This part turns with an aiming head, carries its gear segment, and tells the controller and the end stops where the head points. Datum: the vertical turning axis, y forward.

- Above it: a 70 mm body with a 54 mm spigot that passes through, and M3 threads at (0, -31.5) and (±20, 24.5).
- Below it: a plastic gear segment, pitch radius 52 mm, root radius 50.75, 30° each side of the rear. Its M3 screws come from below at (±14, -40).
- Inductive switch, 8 mm across, 1 mm below at (0, 46). It must see metal straight ahead and none at 20° either way.
- Fixed stop posts, 8 mm, at (±26, 34.5). They must act between 20° and 25°.
- The drive pinion's 16 mm hub stands at (0, -62.2), level with this part.
- Torque up to 4 N m. 2,000 a year.

One flat piece can do all three jobs, and an inductive switch senses steel best, so it is laser-cut from 3 mm mild steel and zinc plated. No bends are needed.

The ring is 73 mm across with a 54.2 mm hole that centres on the spigot. At the rear it widens to a fan of 50 mm radius. That backs the gear segment but stays below its tooth roots, and clears the pinion's hub by 4 mm. The segment's two holes are tapped in the plate, so its screws need no nuts.

At the front a 14 mm wide vane reaches 53 mm from the axis. At 20° its centre line is 15.7 mm from the switch, more than the 11 mm at which they would overlap. Its sides meet the posts at 22°, just past the working travel. There 4 N m is 96 N, which bends the vane's 3 x 14 mm root with about 6 MPa.

CAD program (CadQuery, mm):

```python
"""Yaw plate. Under the turret: it carries the sector, and its vane passes the home switch and meets the stops."""

import math
import cadquery as cq

THICK = 3
CLEAR = {3: 3.4, 4: 4.5, 5: 5.5, 6: 6.6}  # ISO 273 clearance holes
JOURNAL_D = 50
RACE = 2
YAW_M = 1
SECTOR_TEETH = 104
SECTOR_SPAN = 30
SECTOR_SCREWS, YAW_PLATE_SCREWS = [(-14, -40), (14, -40)], [(0, -31.5), (-20, 24.5), (20, 24.5)]
HOME_Y = 46
VANE = (28, 14)
TURRET_D = 70


def sin(degrees):
    return math.sin(math.radians(degrees))


def cos(degrees):
    return math.cos(math.radians(degrees))


def polar(radius, degrees):
    return radius * cos(degrees), radius * sin(degrees)


SHOULDER_D = JOURNAL_D + 2 * RACE
SECTOR_RIM = YAW_M * SECTOR_TEETH / 2 - 4
SECTOR_FAN = [(0, 0), polar(70, 270 - SECTOR_SPAN), polar(70, 270 + SECTOR_SPAN)]

fan = cq.Workplane("XY").polyline(SECTOR_FAN).close().extrude(THICK)
disc = cq.Workplane("XY").circle(TURRET_D / 2 + 1.5).extrude(THICK)
vane = cq.Workplane("XY").center(0, HOME_Y - VANE[1] / 2).slot2D(*VANE, angle=90).extrude(THICK)

plate = (
    cq.Workplane("XY")
    .circle(SECTOR_RIM + 2)
    .extrude(THICK)
    .intersect(fan)
    .union(disc)
    .union(vane)
    .faces(">Z")
    .workplane(origin=(0, 0, 0))
    .pushPoints([(0, 0)])
    .hole(SHOULDER_D + 0.2)
    .pushPoints(YAW_PLATE_SCREWS)
    .hole(CLEAR[3])
    .pushPoints(SECTOR_SCREWS)
    .hole(3)
)

result = plate
```
